Where a robot joint turns, a plastic slide ring rubs on the moving flange, and a second ring behind it must keep it pressed there with roughly 50 N and shut out dust and splashes. This second ring sits on the slide ring's sleeve, 111 mm across, and fills a 4 mm gap between the slide ring's shoulder and a machined land on the housing, which runs from 111.6 to 116 mm across; slide ring and housing stand still against each other. For service it must go back over the 116 mm housing and return without damage, and it shouldn't stand out beyond the housing; 9,000 are needed a year.

A plain rubber band squeezed in this gap would push far too hard, or not at all, for a few tenths of error in width. So only the first 1.3 mm is a solid body. The rest is a lip about 1 mm thick, shaped as one fold of a bellows. It is 4.5 mm wide when free and gives up 0.5 mm in the gap.

The fold matters because a simple slanted lip would slide sideways as it is pressed. Here the crest, 0.4 mm wide, starts at 113.8 mm across, the middle of the land, and stays near it.

The ring is moulded in soft NBR of 40 Shore A. Rolling back over the barrel stretches its bore from 111 to 116 mm, only 4.5%. Under the side port, which begins 0.2 mm above the housing's foot, it must be drawn out further, which is to be tried. The outside is 116 mm, flush with the housing. The pressing force is an estimate, to be measured on the first mouldings.

The model, in CadQuery:

```python
"""Large flat ring."""

import cadquery as cq

RING_FREE = 4.5
RING_BODY = 1.3
RING_LIP = 1
RING_CREST = 0.4
LARGE = dict(r=58, spigot_r=55.5, crest_r=56.9, ring_neck=0.7)


def flat_ring_profile(r, spigot_r, crest_r, ring_neck):
    """40 Shore A, at its free width. Its lip is one fold of a bellows, so that the crest stays in the middle of the housing's faced foot as it is squeezed.
    The ring stands still on the housing, and holds the slide ring on the turning output flange with about 50 N."""
    crest, neck, knee = crest_r, r - ring_neck, r - 0.1
    root, fold = RING_BODY + 0.6, RING_BODY + 1.8
    return [(spigot_r, 0), (r, 0), (r, RING_BODY), (neck, RING_BODY), (neck, root - 0.2), (knee, fold - 0.5), (knee, fold + 0.2),
            (crest + RING_CREST / 2, RING_FREE), (crest - RING_CREST / 2, RING_FREE), (crest - RING_LIP / 2, RING_FREE - RING_CREST),
            (knee - RING_LIP, fold), (knee - RING_LIP - ring_neck, root), (spigot_r, root)]


profile = flat_ring_profile(**LARGE)

result = cq.Workplane("XZ").polyline(profile).close().revolve(360, (0, 0, 0), (0, 1, 0))
```
